- Job: turn a small orbit into slow rotation inside a ring of fixed pins.
- Two discs run side by side, half an orbit apart. One design for both would save tooling.
- Datum: disc centre and mid-plane.
- Pins: forty, 6 mm across, on a 153 mm circle. The disc orbits at 1.5 mm and must step back one pin pitch per orbit.
- Cranks: three, at 42 mm radius. On each, 5 mm rollers run round a 26 mm eccentric and directly on the disc.
- Fixed in the cranks' frame, and not to be touched: three posts midway between them (sectors 30 to 61 mm radius, 44 degrees wide, corners 6) and a central pinion 33.25 across.
- Width available: 11 mm each.
- Shock load: 1,960 N m per disc, up to 26.9 kN at each crank.
- Greased. 12,000 a year.

One pitch per orbit means one lobe fewer than the pins: 39. The flank is the path of a pin's centre, offset by the pin radius. A small correction leaves 0.018 mm at tips and roots for grease while the flanks stay close.

Rollers run directly in the 36 mm bores, so the disc needs a bearing-hard surface over a tough core. It is 16MnCr5, forged, machined, carburised and press quenched. Faces and bores are ground first, then the lobes are form ground true to the bores by a gear grinding shop.

The lobes are set a quarter pitch off the bores. Turned over, the same disc is half a pitch out, which suits the second position.

The windows are the post outline grown by 2 mm, against a 1.5 mm orbit. The 37 mm centre hole clears the pinion by 0.4 mm at the closest point of the orbit. The width is 10.9 mm, which leaves 0.1 mm of end play.

CAD program (CadQuery, mm):

```python
"""Cycloid disc. Its three bores are the outer raceways of the roller sets; after hardening, a gear grinding shop form grinds the lobes true to them."""

import math
import cadquery as cq

PINS, PIN_D, PIN_CIRCLE = 40, 6, 153
LOBES = PINS - 1
THROW = 1.5  # eccentricity
LOBE_PHASE = 90 / LOBES  # a quarter pitch off the bores: the same disc, turned over, runs half a turn later
CIRCLE_RELIEF, PIN_RELIEF = 0.05, -0.032  # lobe correction: close on the flanks, room for grease at tips and roots
CRANKS, CRANK_R = 3, 42
STAGE_W = 11
END_PLAY = 0.1
DISC_W = STAGE_W - END_PLAY
LOBE_LEAD = 0.4
DISC_CENTRE_D = 37
EDGE = 0.5
ROLLER_D = 5
ECCENTRIC_D = 26
DISC_BORE = ECCENTRIC_D + 2 * ROLLER_D
LANDS = [(k + 0.5) * 360 / CRANKS for k in range(CRANKS)]
POST_IN, POST_OUT, POST_HALF, POST_CORNER = 30, 61, 22, 6
WINDOW_GAP = THROW + 0.5


def polar(r, degrees):
    return r * math.cos(math.radians(degrees)), r * math.sin(math.radians(degrees))


CRANK_AT = [polar(CRANK_R, k * 360 / CRANKS) for k in range(CRANKS)]


def post_outline(grow=0):
    """One post on +x, a sector; grown, it is a window of a disc."""
    r_in, r_out = POST_IN - grow, POST_OUT + grow
    half_in = POST_HALF + math.degrees(math.asin(grow / r_in))
    half_out = POST_HALF + math.degrees(math.asin(grow / r_out))
    points = [polar(r_in, -half_in), polar(r_out, -half_out), polar(r_out, half_out), polar(r_in, half_in)]
    return (
        cq.Workplane("XY")
        .moveTo(*points[0])
        .lineTo(*points[1])
        .threePointArc((r_out, 0), points[2])
        .lineTo(*points[3])
        .threePointArc((r_in, 0), points[0])
        .close()
    )


def lobe_point(degrees, inset=0):
    """The disc's edge, counted from a root: the path of a pin's centre, offset by the pin's radius."""
    arm = complex(*polar(PIN_CIRCLE / 2 - CIRCLE_RELIEF, degrees))
    throw = complex(*polar(THROW, PINS * degrees))
    normal = arm - PINS * throw
    point = (arm - throw - (PIN_D / 2 + PIN_RELIEF + inset) * normal / abs(normal)) * complex(*polar(1, LOBE_PHASE))
    return point.real, point.imag


def lobe_outline(z, inset=0):
    pitch, steps = 360 / LOBES, 24
    lobes = []
    for k in range(LOBES):
        points = [lobe_point(pitch * (k + (1 - math.cos(math.pi * i / steps)) / 2), inset) for i in range(steps + 1)]
        lobes.append(cq.Edge.makeSpline([cq.Vector(x, y, z) for x, y in points]))
    return cq.Wire.assembleEdges(lobes)


half = DISC_W / 2
outlines = [
    lobe_outline(-half, LOBE_LEAD),
    lobe_outline(LOBE_LEAD - half),
    lobe_outline(half - LOBE_LEAD),
    lobe_outline(half, LOBE_LEAD),
]
bores = (
    cq.Workplane("XY")
    .circle(DISC_CENTRE_D / 2)
    .pushPoints(CRANK_AT)
    .circle(DISC_BORE / 2)
    .extrude(DISC_W, both=True)
)
disc = cq.Workplane(obj=cq.Solid.makeLoft(outlines, True)).cut(bores)
disc = disc.edges("%CIRCLE").chamfer(EDGE)

window = post_outline(WINDOW_GAP).extrude(DISC_W, both=True).edges("|Z").fillet(POST_CORNER + WINDOW_GAP)
for land in LANDS:
    disc = disc.cut(window.rotate((0, 0, 0), (0, 0, 1), land))

result = disc
```
